- Hangs a ring gear under the main bearing of a robot arm's first axis. Cables rise through its middle. One per arm, 60 a year.
- Datum: the underside of the bearing's inner ring; depths run downward.
- Inner ring: bore 90 mm, 25 mm high. Twelve M8 screws come down through it on a 112 mm circle and end 14 mm below the datum.
- Ring gear: upper face at 90 mm, bore 110 mm, outside 164 mm, eight M8 threads on a 148 mm circle.
- A fixed lip seal for a 65 mm shaft sits from 116 to 124 mm deep. Grease lies above it, and cables and motor below must stay dry.
- A 22 mm harness and a 10 mm cable pass through.
- It goes in from above through a 170 mm opening.
- Peak torque 1,100 N m, with 26 kN sideways on the gear.

Everything here is round and on one axis, so I turn it from C45 bar in two chuckings and then drill it. Steel gives the seal's lip a durable track and the M8 screws strong threads.

From the top: a 90 mm spigot centres the bearing ring. Below it the body is 130 mm across. That leaves 5 mm of metal outside the twelve M8 threads, and it stays 2.5 mm clear of the gear screws' heads. A 12 mm flange, 164 mm wide, carries the ring gear on a 110 mm spigot. For the peak torque, each of the eight screws holds 1,100 / 0.074 / 8 = 1.9 kN by friction; the spigot takes the sideways push.

Below that spigot the hub narrows to a 65 mm tube, which runs in the seal and ends 3 mm past it. Its 57 mm bore passes both cables and keeps them out of the grease. The hub comes down from the grease side, against the seal's lip. A 0.5 mm chamfer would leave the tube's end 64 mm across, and that edge can fold or cut the lip. So the end tapers to 61 mm over its last 5 mm, smooth and without burrs. That leaves 2 mm of wall there, less the bore's 0.5 mm chamfer. The taper starts 122 mm deep, and the lip runs about 3 mm higher, on the full 65 mm. The thick body is heavier than strength asks, but the weight sits close to the axis.

The part in FreeCAD (millimetres):

```python
"""J1 hub. z runs up from the underside of the arm's foot; the datum, the underside of the bearing's inner ring, lies at z = 262."""

import math
import FreeCAD as App
import Part
from FreeCAD import Vector

CLEARANCE = {8: 9}
LEAD_IN = 0.5
PLAY = 0.04
ROLLER_BEARING = {"J1": dict(d=90, inner=112, screw=8, count=12)}
SEAL = {"J1 lower": (65, 80, 8)}  # DIN 3760
J1_RING = dict(d=164, bore=110, back=172, circle=148)
J1_BEARING_Z = 262
BATH = dict(under=132, tube=57)  # the J1 hypoid runs in a grease bath over the motor
SEAL_TAPER = (61, 5)  # opens the lower seal's lip as the tube enters, smooth and without burrs: diameter at the end, length


def ring_of(d, count, start=0):
    return [(d / 2 * math.cos(a), d / 2 * math.sin(a)) for a in (math.radians(start + 360 * k / count) for k in range(count))]


def bore(part, points, d, z0, z1):
    return part.cut([Part.makeCylinder(d / 2, z1 - z0, Vector(x, y, z0)) for x, y in points])


def turn(points):
    """Revolves a profile of (radius, z) about z."""
    corners = [Vector(x, 0, z) for x, z in points]
    profile = Part.Face(Part.makePolygon(corners + corners[:1]))
    return profile.revolve(Vector(0, 0, 0), Vector(0, 0, 1), 360)


def lead_in(part, *rims):
    """Chamfers the circular edges at (diameter, z)."""
    circles = [e for e in part.Edges if isinstance(e.Curve, Part.Circle)]
    edges = [e for e in circles if any(abs(2 * e.Curve.Radius - d) < 0.01 and (e.Curve.Center - Vector(0, 0, z)).Length < 0.01 for d, z in rims)]
    return part.makeChamfer(LEAD_IN, edges)


def make_j1_hub():
    """Hangs the ring gear under the bearing. Its tube runs in the bath's lower seal, and the harness rises through it"""
    b, g, r, low = ROLLER_BEARING["J1"], J1_RING, SEAL["J1 lower"][0] / 2, BATH["under"] + 3
    tube, spigot, back = BATH["tube"], g["bore"] - PLAY, g["back"]
    top = J1_BEARING_Z + 12

    hub = turn([
        (tube / 2, low),
        (SEAL_TAPER[0] / 2, low),
        (r, low + SEAL_TAPER[1]),
        (r, back - 6),
        (spigot / 2, back - 6),
        (spigot / 2, back),
        (g["d"] / 2, back),
        (g["d"] / 2, back + 12),
        (65, back + 12),
        (65, J1_BEARING_Z),
        (b["d"] / 2, J1_BEARING_Z),
        (b["d"] / 2, top),
        (tube / 2, top),
    ])
    hub = lead_in(hub, (spigot, back - 6), (b["d"], top), (tube, low), (tube, top))
    hub = bore(hub, ring_of(g["circle"], 8), CLEARANCE[8], back, back + 12)
    hub = bore(hub, ring_of(b["inner"], b["count"], 180 / b["count"]), b["screw"], J1_BEARING_Z - 20, J1_BEARING_Z)
    return hub


result = make_j1_hub()
Part.show(result)
```
